- Diagonal tie between the two rear legs of a drone's landing gear.
- Its end fittings turn on screws 237.3 mm apart. Each fitting takes the brace from 17 mm inside its screw, in a socket 15 mm deep that will be bored to suit. The fittings' barrels are 13 mm across and need at least 1.5 mm of wall.
- Load: 150 N, push or pull, in a hard landing.
- It is exposed to grass, stones and hands.
- 60 a year.

Only a straight strut is wanted, so I saw it from stock aluminium tube and anodise it. The length follows from the fittings: 237.3 − 2 × 17 = 203.3 mm.

A 13 mm barrel with 1.5 mm walls leaves room for about 10 mm, and 9.525 mm (3/8 inch) is a stock size just under that. With a 0.9 mm wall its second moment of area is 229 mm⁴, and over the full 237 mm it buckles at π² × 69,000 × 229 / 237² = 2.8 kN. That is far above 150 N. The wall is there for knocks, since a dent is what would start a buckle.

The ends stay plain, with no holes or flattening, because bonding in the sockets gives 15 mm of grip at each end.

The model, in OpenSCAD:

```openscad
// Brace.

$fn = 96;

BAY_Z = 422;
BOTTOM_T = 1.9;
BELLY_Z = BAY_Z - BOTTOM_T;
LEG_X = 76;
LEG_Y = 79;
SPLAY = 17.5;
BRACE_D = 9.525;
BRACE_WALL = 0.9;
BRACE_AT = [35, 146];  // down the right and the left rear leg
COLLAR_BOSS = 16.5;
BRACE_END = 17;

// A point given down the leg's axis, as its distances outward and up from the top of that axis.
function on_leg(down) = down * [sin(SPLAY), -cos(SPLAY)];

function brace_end(side, down) =
    [-LEG_X - COLLAR_BOSS, side * (LEG_Y + on_leg(down)[0]), BELLY_Z + on_leg(down)[1]];

BRACE_ENDS = [brace_end(-1, BRACE_AT[0]), brace_end(1, BRACE_AT[1])];
BRACE_SPAN = norm(BRACE_ENDS[1] - BRACE_ENDS[0]);
d = BRACE_D;
wall = BRACE_WALL;
length = BRACE_SPAN - 2 * BRACE_END;
eps = 0.01;

difference() {
    cylinder(d = d, h = length);
    translate([0, 0, -eps])
        cylinder(r = d / 2 - wall, h = length + 2 * eps);
}
```
